We need the driven wheel and its shaft for a carriage that rolls on the edge of a steel band, outdoors. The band is 3 mm thick. Its edge is ground to a 40° wedge with a 0.8 mm land, and the wheel's axis stands 14 mm outside that land.

Heights count from the band's mid-plane, upwards:
- housing face, 38 mm across: 6.5
- bearing 15 × 32 × 13: 7 to 20
- bearing 12 × 32 × 10: 58.45 to 68.45
- worm wheel, bore 12, with a 4 × 4 × 22 key: 68.45 to 96.5, held by an M5 screw and washer

The band presses square to the axis with up to 2,600 N; torque is 14.5 N m, 29 N m at peak. When the carriage is set down, the wheel must land on the band and find the edge. Allow for 1 mm of wear. Eighty a year.

Wheel and shaft are one piece, so the groove runs true to the bearing seats without a joint. The steel is 420 stainless, turned, hardened through, then ground on groove and journals: it has to resist both rain and a hard rolling contact.

The groove matches the 40° wedge. Its lower lip is 34 mm across, and the upper rim, at 46 mm, reaches 9 mm over the band to land on it. The wedge pushes each flank with 2,600 / (2 × sin 20°) = 3,800 N and tries to split the groove. So the relief at its root is only 1.5 mm wide with a full radius, the lip beside it is 6.75 mm thick, and the rim's back is a cone. The relief goes down to 25 mm diameter, which leaves 1.4 mm for wear before the corners of the band's land meet its round floor.

The load overhangs the lower bearing by 13.5 mm: 35 N m, or 132 MPa in the 15 mm journal with its 10 mm bore. The bore saves weight and stops below the upper bearing seat.

The part in CadQuery (millimetres):

```python
"""Drive wheel spindle.

Its axis is Z, and z = 0 is the lip's lower face, 7.5 under the band's mid-plane.
The heights among the constants are radii from the axis of the round band, with the mid-plane at 223.5.
"""

import math
import cadquery as cq

PITCH = {3: 0.5, 4: 0.7, 5: 0.8, 6: 1.0, 8: 1.25}
CORE = {3: 2.5, 4: 3.3, 5: 4.2, 6: 5.0, 8: 6.8}
LEAD_IN = 0.5
BEARING_GRIP = 0.01
BAND_R = 225
BAND_T = 3
BAND_LAND, WEDGE = 0.8, 20  # both edges are ground to a wedge: the land at its tip and its half angle
WHEEL_ROOT, WHEEL_LIP, WHEEL_RIM, WHEEL_Z, RIM_Z, WHEEL_TOP = 28, 34, 46, 216, 225.2, 230
GROOVE_Z, SPINDLE_WAIST = BAND_R - BAND_T / 2, 14.8
GROOVE_RELIEF, LIP_CHAMFER, RIM_EDGE = (1.5, 25), 3, 2  # the relief's width and its diameter at the floor
SPINDLE_BORE = 10
DRIVE_HOLLOW = 60
BEARING_3002 = (15, 32, 13)
BEARING_6201 = (12, 32, 10)
LOW_BEARING_Z = 230.5
SHOULDER_D = 20
END_PLAY = 0.05
TUBE_TOP = 292
HUB_SEAT_D = 12
KEY = 4
KEY_L = 22
KEY_Z = 293
KEYWAY_SHAFT = 2.5
WORM_Z = 314
GEAR_W = 12
GEAR_TOP = WORM_Z + GEAR_W / 2


def flank(radius, side):
    """A point on the lower (-1) or upper (1) flank of the groove."""
    return radius, GROOVE_Z - WHEEL_Z + side * (BAND_LAND / 2 + (radius - WHEEL_ROOT / 2) * math.tan(math.radians(WEDGE)))


MOUTH_R = WHEEL_ROOT / 2 + (RIM_Z - GROOVE_Z - BAND_LAND / 2) / math.tan(math.radians(WEDGE))
LOW_FLANK, HIGH_FLANK = [flank(WHEEL_LIP / 2, -1), flank(WHEEL_ROOT / 2, -1)], [flank(WHEEL_ROOT / 2, 1), flank(MOUTH_R, 1)]
GROOVE_PROFILE = [*LOW_FLANK, *HIGH_FLANK]

JOURNALS = [bearing[0] + BEARING_GRIP for bearing in (BEARING_3002, BEARING_6201)]
GEAR_SEAT = TUBE_TOP - END_PLAY
SPINDLE_THREAD = 12
DRIVE_SPINDLE_L = GEAR_TOP - 0.2 - WHEEL_Z

low_seat, high_seat = LOW_BEARING_Z + BEARING_3002[2], GEAR_SEAT - BEARING_6201[2]
hub_r = (HUB_SEAT_D - 0.03) / 2
# (diameter, from, to)
lands = [
    (WHEEL_RIM, RIM_Z, RIM_Z + RIM_EDGE),
    (SHOULDER_D, WHEEL_TOP, LOW_BEARING_Z),
    (JOURNALS[0], LOW_BEARING_Z, low_seat),
    (SPINDLE_WAIST, low_seat, high_seat),
    (JOURNALS[1], high_seat, GEAR_SEAT - 0.2),
]
DRIVE_SPINDLE_PROFILE = [
    (0, 0),
    (WHEEL_LIP / 2 - LIP_CHAMFER, 0),
    (WHEEL_LIP / 2, LIP_CHAMFER),
    *GROOVE_PROFILE,
    *[(d / 2, z - WHEEL_Z) for d, low, high in lands for z in (low, high)],
    (hub_r, GEAR_SEAT - 0.2 - WHEEL_Z),
    (hub_r, DRIVE_SPINDLE_L - LEAD_IN),
    (hub_r - LEAD_IN, DRIVE_SPINDLE_L),
    (0, DRIVE_SPINDLE_L),
]

spindle = cq.Workplane("XZ").polyline(DRIVE_SPINDLE_PROFILE).close().revolve(360, (0, 0, 0), (0, 1, 0))

width, floor = GROOVE_RELIEF
relief = (
    cq.Workplane("XZ")
    .pushPoints([((floor + WHEEL_LIP) / 4, GROOVE_Z - WHEEL_Z)])
    .slot2D((WHEEL_LIP - floor) / 2, width)
    .revolve(360, (0, 0, 0), (0, 1, 0))
)
keyway = (
    cq.Workplane("YZ", origin=(HUB_SEAT_D / 2 - KEYWAY_SHAFT, 0, KEY_Z + KEY_L / 2 - WHEEL_Z))
    .slot2D(KEY_L, KEY, 90)
    .extrude(KEY)
)
hollow = cq.Workplane("XY").circle(SPINDLE_BORE / 2).extrude(DRIVE_HOLLOW)

thread_depth = SPINDLE_THREAD - 3
top = cq.Workplane("XY", origin=(0, 0, DRIVE_SPINDLE_L))
thread = top.circle(5 / 2).extrude(-thread_depth)
core = top.circle(CORE[5] / 2).extrude(-(thread_depth + 3 * PITCH[5]))

result = spindle.cut(relief).cut(hollow).cut(keyway).cut(thread).cut(core)
```
